A small servo needs a lid over its gears that also holds the upper end of its shafts. Heights z are in mm from the servo's underside, y from its middle toward the lead.

- Sits on a body of 20.5x40.5, corners R2, at z 18.6. A lip on the body, 18.3x38.4 with its corners cut by 5.3, rises 0.9 into the lid; a 0.5 mm cord seal lies round it.
- Four M2 socket screws on 16x36, heads 3.3 across and 1.8 high, nothing standing out on top.
- Gears turn up to z 20.7.
- Output bearing 6x13x3.5 at y 10.7, from z 20.8, loaded with 360 N sideways.
- Two brass bushes, 3.52 across and 2.2 long, at y -0.3 and -9.9, lower faces at z 20.75; up to 190 N.
- Shaft 5.9 across, with a 0.6 mm O-ring on a 5.1 root at z 24.55 to 25.35. The horn starts at z 25.6.
- Rain and dust. 5,000 a year.

The bearing and both bushes must line up with seats in the body below, so their bores are cut in one holding, in milled 6061-T6. Anodising protects the outside.

The bearing seat is 13.01 mm, a sliding fit, with 0.1 mm of axial room. A shallow relief of 10.5 mm in its roof keeps the inner ring free. Above it, a 6.1 mm bore squeezes the shaft's O-ring by 17%. The plain lid ends at z 25, too low to cover the seal groove, so a 12 mm boss adds 0.4 mm there and still stays under the horn.

The cavity is an octagon that passes inside the screws. A rebate 0.6 mm wide and 0.4 mm high round its mouth presses the cord seal, and the screws stay outside the sealed line. Their heads sink into corner pockets 2.2 mm deep.

The top edges have 0.75 mm chamfers, and the far end a flatter bevel.

CAD program (CadQuery, mm):

```python
"""Top cover."""

import math
import cadquery as cq

WIDTH, LENGTH, HEIGHT = 20.5, 40.5, 25
CORNER_R = 2
TOP_SEAM = 18.6
SCREW_X, SCREW_Y = 16, 36
POCKET_R = 2.25
TOP_POCKET = 2.2
CHAMFER, BEVEL_RUN, BEVEL_DROP = 0.75, 2, 0.9
BOSS_D, BOSS_H = 12, 0.4
LEAD_IN, SMALL_LEAD_IN = 0.3, 0.2
M2_FREE = 2.2
RIM_X, RIM_Y, RIM_CUT, RIM_R = 9.2, 19.25, 5.3, 3  # the covers' inner outline, an octagon that passes inside the screws
REBATE_W = 0.6
REBATE_H = 0.4


def pitch_r(gear):
    """Pitch radius of a gear, from its (module, teeth)."""
    module, teeth = gear
    return module * teeth / 2


SECOND_PINION, THIRD_WHEEL = (0.4, 11), (0.4, 37)
THIRD_PINION, OUTPUT_WHEEL = (0.5, 13), (0.5, 31)
FIRST_FACE, SECOND_FACE, THIRD_FACE, OUTPUT_FACE = 0.8, 1.2, 1.7, 3
BUSH_D, BUSH_L, BUSH_PROUD, BUSH_PILOT, BUSH_DRILLED = 3.5, 2.2, 0.15, 3.3, 2.6
OUTPUT_Y = 10.7
MIDDLE_Y = OUTPUT_Y - pitch_r(OUTPUT_WHEEL) - pitch_r(THIRD_PINION)
SHORT_Y = MIDDLE_Y - pitch_r(THIRD_WHEEL) - pitch_r(SECOND_PINION)
FIRST_Z = 13.35
END_PLAY, OUTPUT_PLAY, WHEEL_GAP, OUTPUT_GAP = 0.05, 0.1, 0.2, 0.25
SECOND_Z = FIRST_Z + FIRST_FACE + WHEEL_GAP
THIRD_PINION_Z = SECOND_Z + SECOND_FACE + WHEEL_GAP
OUTPUT_Z = THIRD_PINION_Z
THIRD_Z = OUTPUT_Z + OUTPUT_FACE + OUTPUT_GAP
TRAIN_TOP = THIRD_Z + THIRD_FACE
CEILING_Z = TRAIN_TOP + END_PLAY + BUSH_PROUD
UPPER_D = 13
UPPER_W = 3.5
UPPER_Z = TRAIN_TOP + 2 * END_PLAY
BEARING_FIT = 0.01
UPPER_SEAT_D = UPPER_D + BEARING_FIT
SEAT_TOP = UPPER_Z + UPPER_W + OUTPUT_PLAY
UPPER_RELIEF_D = 10.5
RELIEF_H = 0.1
SHAFT_HOLE_D = 6.1
SCREWS = [(i * SCREW_X / 2, j * SCREW_Y / 2) for j in (1, -1) for i in (-1, 1)]
PINS = [(0, MIDDLE_Y), (0, SHORT_Y)]


def level(z):
    return cq.Workplane("XY", origin=(0, 0, z))


def turned(*points):
    """A solid turned about the z axis, from (radius, z) points."""
    return cq.Workplane("XZ").polyline(points).close().revolve(360, (0, 0), (0, 1))


def octagon(height, grow=0.0, x=RIM_X, y=RIM_Y, cut=RIM_CUT):
    """The inner outline of a cover, grown all round and raised from the seam."""
    x, y, cut = x + grow, y + grow, cut + grow * (2 - math.sqrt(2))
    return (
        level(TOP_SEAM)
        .rect(2 * x, 2 * y)
        .extrude(height)
        .edges("|Z")
        .chamfer(cut)
        .edges("|Z")
        .fillet(RIM_R + grow)
    )


def screw_pockets():
    """The four corner pockets, open to both sides."""
    return (
        level(HEIGHT - TOP_POCKET)
        .rarray(SCREW_X + 2 * POCKET_R, SCREW_Y + 2 * POCKET_R, 2, 2)
        .rect(4 * POCKET_R, 4 * POCKET_R)
        .extrude(TOP_POCKET)
        .edges("|Z")
        .fillet(POCKET_R)
    )


cover = level(TOP_SEAM).rect(WIDTH, LENGTH).extrude(HEIGHT - TOP_SEAM).edges("|Z").fillet(CORNER_R)

# Chamfers on the sides and the lead's end, and a flatter bevel at the far end
sides = (
    cq.Workplane("XZ")
    .polyline([(WIDTH / 2, HEIGHT - CHAMFER), (WIDTH / 2, HEIGHT), (WIDTH / 2 - CHAMFER, HEIGHT)])
    .close()
    .polyline([(-WIDTH / 2, HEIGHT - CHAMFER), (-WIDTH / 2, HEIGHT), (-WIDTH / 2 + CHAMFER, HEIGHT)])
    .close()
    .extrude(LENGTH / 2, both=True)
)
ends = (
    cq.Workplane("YZ")
    .polyline([(LENGTH / 2, HEIGHT - CHAMFER), (LENGTH / 2, HEIGHT), (LENGTH / 2 - CHAMFER, HEIGHT)])
    .close()
    .polyline([(-LENGTH / 2, HEIGHT - BEVEL_DROP), (-LENGTH / 2 + BEVEL_RUN, HEIGHT), (-LENGTH / 2, HEIGHT)])
    .close()
    .extrude(WIDTH / 2, both=True)
)
cover = cover.cut(sides).cut(ends)

cover = cover.union(level(HEIGHT).center(0, OUTPUT_Y).circle(BOSS_D / 2).extrude(BOSS_H))
cover = cover.cut(screw_pockets())
cover = cover.cut(level(0).pushPoints(SCREWS).circle(M2_FREE / 2).extrude(HEIGHT))

# Gear cavity and the seal's rebate
cover = cover.cut(octagon(CEILING_Z - TOP_SEAM)).cut(octagon(REBATE_H, REBATE_W))

# Bearing seat, relief for the inner ring, and the bore that the shaft seal runs in
relief_top, r, hole_r = SEAT_TOP + RELIEF_H, UPPER_SEAT_D / 2, SHAFT_HOLE_D / 2
seat = turned(
    (0, CEILING_Z), (r + LEAD_IN, CEILING_Z), (r, CEILING_Z + LEAD_IN), (r, SEAT_TOP),
    (UPPER_RELIEF_D / 2, SEAT_TOP), (UPPER_RELIEF_D / 2, relief_top),
    (hole_r + SMALL_LEAD_IN, relief_top), (hole_r, relief_top + SMALL_LEAD_IN),
    (hole_r, HEIGHT + BOSS_H), (0, HEIGHT + BOSS_H),
)
cover = cover.cut(seat.translate((0, OUTPUT_Y, 0)))

# Reamed seats for the pin bushes
bush_top = CEILING_Z - BUSH_PROUD + BUSH_L
seat = turned(
    (0, CEILING_Z), (BUSH_D / 2 + LEAD_IN, CEILING_Z), (BUSH_D / 2, CEILING_Z + LEAD_IN),
    (BUSH_D / 2, bush_top), (BUSH_PILOT / 2, bush_top),
    (BUSH_PILOT / 2, CEILING_Z + BUSH_DRILLED), (0, CEILING_Z + BUSH_DRILLED),
)
for x, y in PINS:
    cover = cover.cut(seat.translate((x, y, 0)))

result = cover
```
